A drone's 40 litre tank is weighed on three load cells. Each cell ends in an upright post, and the tank's blown polyethylene shoulder would dent on it. Please design the piece between them.

Take the post's axis and its top as datum. The post is 10 mm across and its upper 25 mm stand free. The tank's shoulder lies above, nearly level along the piece. Across the piece it rises about 5 degrees at the side cells and 13 degrees at the rear cell. The tank only rests there and is lifted out for rinsing.

Keels under the tank pass the side cells' pieces about 9.5 mm from the axis on one long side, and 41 mm from it behind one end. They catch on the piece when the tank shifts, so it should fill most of that room.

At full thrust the worst cell carries 350 N, and in hover about half of that. The liquid may be corrosive, and everything is hosed down. Three go into each machine, 90,000 a year.

A 10 mm post under 350 N would press 350 / 78.5 = 4.5 MPa into one spot of the polyethylene, and about half of that in hover with a full tank, so the load is spread along a bar 80 mm long and 16 mm wide. That length and width also give the keels an edge to meet.

The top is crowned across its width on a 20 mm radius, 4 mm thick in the middle. On a shoulder that leans 5 degrees the line of contact moves only 20 x sin 5° = 1.7 mm, and at the rear cell 20 x sin 13° = 4.5 mm. Both lie inside the half width of 8 mm, so the tank doesn't ride on an edge.

The crown has a price: at 350 N the tank touches a strip only about 0.7 mm wide, which presses 350 / (80 x 0.7) = 6.3 MPa, more than a post that lay flat. On these leaning shoulders, though, the post would stand on its rim and dig in. Polyethylene yields at about 25 MPa, and as it creeps the strip widens and the pressure falls. What the bar gains is length: the wall is no longer pushed in at one spot.

Underneath, a web 3.2 mm thick runs out from the hub and tapers from 11 mm deep to 1.6 mm at its ends, following the bending moment. Beside the hub the stress is about 15 MPa, low for moulded PA6-GF30. The hub is 15.8 mm across with a socket 11 mm deep, 10.1 mm at its floor and slightly wider at its mouth. It slips over the post and leaves room for adhesive.

The model, in build123d:

```python
"""Tank saddle. Spreads a load cell's push along the tank's shoulder"""

import math
from build123d import *

SUB, KEEP, PRIVATE = Mode.SUBTRACT, Mode.INTERSECT, Mode.PRIVATE
X = Vector(1, 0, 0)
Z = Vector(0, 0, 1)


def facing(y):
    """Sketch plane (x, z); depths run to -y."""
    return Plane.XZ.offset(-y)


def slope(angle):
    return math.tan(math.radians(angle))


def outline(points, r=0):
    """A polygon with round corners; a third number on a point is that corner's own radius."""
    if sum(a[0] * b[1] - b[0] * a[1] for a, b in zip(points, [*points[1:], points[0]])) < 0:
        points = points[::-1]
    with BuildSketch() as sketch:
        Polygon(*[p[:2] for p in points], align=None)
        for p in points:
            if radius := p[2] if len(p) > 2 else r:
                fillet(sketch.vertices().sort_by_distance((*p[:2], 0))[0], radius)
    return sketch.sketch


def mirrored(half):
    """A whole outline from its +x half."""
    return [*half, *[(-p[0], *p[1:]) for p in half[::-1]]]


def rect(x0, x1, y0, y1, r=0):
    return outline([(x0, y0), (x1, y0), (x1, y1), (x0, y1)], r)


def plate(w, h, r=0, at=(0, 0)):
    return rect(at[0] - w / 2, at[0] + w / 2, at[1] - h / 2, at[1] + h / 2, r)


def feature(solid, mode):
    if mode != PRIVATE:
        add(solid, mode=mode)
    return solid


def pad(sketch, depth, draft=0, on=Plane.XY, mode=Mode.ADD, both=False):
    """An extrusion that narrows by its draft away from the sketch plane."""
    face = sketch.face()
    solid = Solid.extrude_taper(face, Z * abs(depth), draft) if draft else Solid.extrude(face, Z * abs(depth))
    if both:
        solid = solid.fuse(solid.mirror(Plane.XY))
    elif depth < 0:
        solid = solid.mirror(Plane.XY)
    return feature(on * solid, mode)


def peg(at, way, d, depth, draft=0, mode=Mode.ADD):
    """A round boss, or the pin of a cored hole, that narrows by its draft along way."""
    plane = Plane(Vector(at), z_dir=way)
    return feature(Solid.make_cone(d / 2, d / 2 - depth * slope(draft), depth, plane) if draft else Solid.make_cylinder(d / 2, depth, plane), mode)


CELL_POST = 10
SADDLE = (80, 16, 4)

length, w, t = SADDLE
with BuildPart() as saddle:
    pad(plate(length, w, 3), t, 2)
    peg((-length, 0, t - 20), X, 40, 2 * length, mode=KEEP)
    with BuildPart():
        pad(plate(length - 4, 3.2), -11, 1)
        pad(outline(mirrored([(8, -11), (length / 2, -1), (length / 2, 0)])), 5, on=facing(0), mode=KEEP, both=True)
    peg((0, 0, 0), -Z, w - 0.2, 11, 0.6)
    peg((0, 0, 0), -Z, CELL_POST + 0.1, 11, -0.6, SUB)

result = saddle.part
```
